Ties a spring mechanism to a cabinet's rear wall and, through the wall, to the steel frame behind.

- Datum: the mechanism's centre line (x) and its foot (z).
- Mechanism: two upright plates, 25 thick and 575 high, centred at x = ±72.5. Their rear edges have M12 threads at z = 40, 280 and 480.
- Wall: 3 mm sheet, flat against the part.
- Frame bolts, M16, come through the wall at (-145, 25), (145, 25), (-145, 525) and (0, 525). Their nuts go on from inside.
- Wall bolts, M12, come from outside at x = -97 and 193, z = 180 and 440. Nobody can hold a nut inside.
- Load: a drive rod thrusts up or down with 12.5 kN, 261 mm in front of the wall.
- 200 a year.

The thrust tips the mechanism with 12.5 x 0.261 = 3.3 kN m. Across the 500 mm between the upper and lower M16 bolts that is about 3.3 kN for each bolt of a pair, if they take it alone. A flat plate spreads this over the thin wall.

I cut it by laser from 12 mm S355, 390 wide and 575 high, as tall as the mechanism. The width takes in all eight bolts to wall and frame. At 12 mm the M12 wall bolts find a thread one diameter deep in the plate itself, so they need no nuts. The M16 bolts pass through 18 mm holes, which leave 2 mm of play for the frame.

The six screws into the mechanism go in from the wall's side. They are countersunk, so that the plate lies flat on the sheet. The screws' holes and the M12 threads are made in a jig, and the plate is zinc plated.

CAD program (CadQuery, mm):

```python
"""Back plate, drawn lying down: x is the brief's x, y is its height z from the mechanism's foot, and z runs from the wall (z = 0) to the mechanism."""

import cadquery as cq

LEG_X = 765
GAUGE = 60
FRAME_HOLE = 18
HIGH_CROSS = (1420, 2155)
BEAM_Z = HIGH_CROSS[1]
HALF_X = LEG_X - GAUGE
CAB_BACK = -720
CAB_T = 3
MECH_X, MECH_GAP, PLATE_T = 560, 60, 25
MECH_BACK = -735
MECH_Z0 = 1630
MECH_Z1 = 2205
EDGE_X = MECH_GAP + PLATE_T / 2
BACK_SCREW_ZS = (1670, 1910, 2110)
MECH_BOLT_XS = (MECH_X - 145, MECH_X)
MECH_LOW_BOLT_XS = (MECH_X - 145, HALF_X)
MECH_LOW_BOLT_Z = 1655
FIXING_XS = (463, 753)
FIXING_ZS = (1810, 2070)

t = CAB_BACK - CAB_T - MECH_BACK
x0 = MECH_LOW_BOLT_XS[0] - 30 - MECH_X
x1 = FIXING_XS[1] + 22 - MECH_X

fixings = [(x - MECH_X, z - MECH_Z0) for x in FIXING_XS for z in FIXING_ZS]
bolts = [
    (x - MECH_X, z - MECH_Z0)
    for xs, z in ((MECH_LOW_BOLT_XS, MECH_LOW_BOLT_Z), (MECH_BOLT_XS, BEAM_Z))
    for x in xs
]
# seen from below, so y is reversed
screws = [(s * EDGE_X, MECH_Z0 - z) for s in (-1, 1) for z in BACK_SCREW_ZS]

result = (
    cq.Workplane("XY", origin=(x0, 0, 0))
    .box(x1 - x0, MECH_Z1 - MECH_Z0, t, centered=False)
    .faces(">Z")
    .workplane(origin=(0, 0, 0))
    .pushPoints(fixings)
    .hole(12)
    .pushPoints(bolts)
    .hole(FRAME_HOLE)
    .faces("<Z")
    .workplane(origin=(0, 0, 0))
    .pushPoints(screws)
    .cskHole(2 * 6.75, 2 * 13.45, 90)
)
```
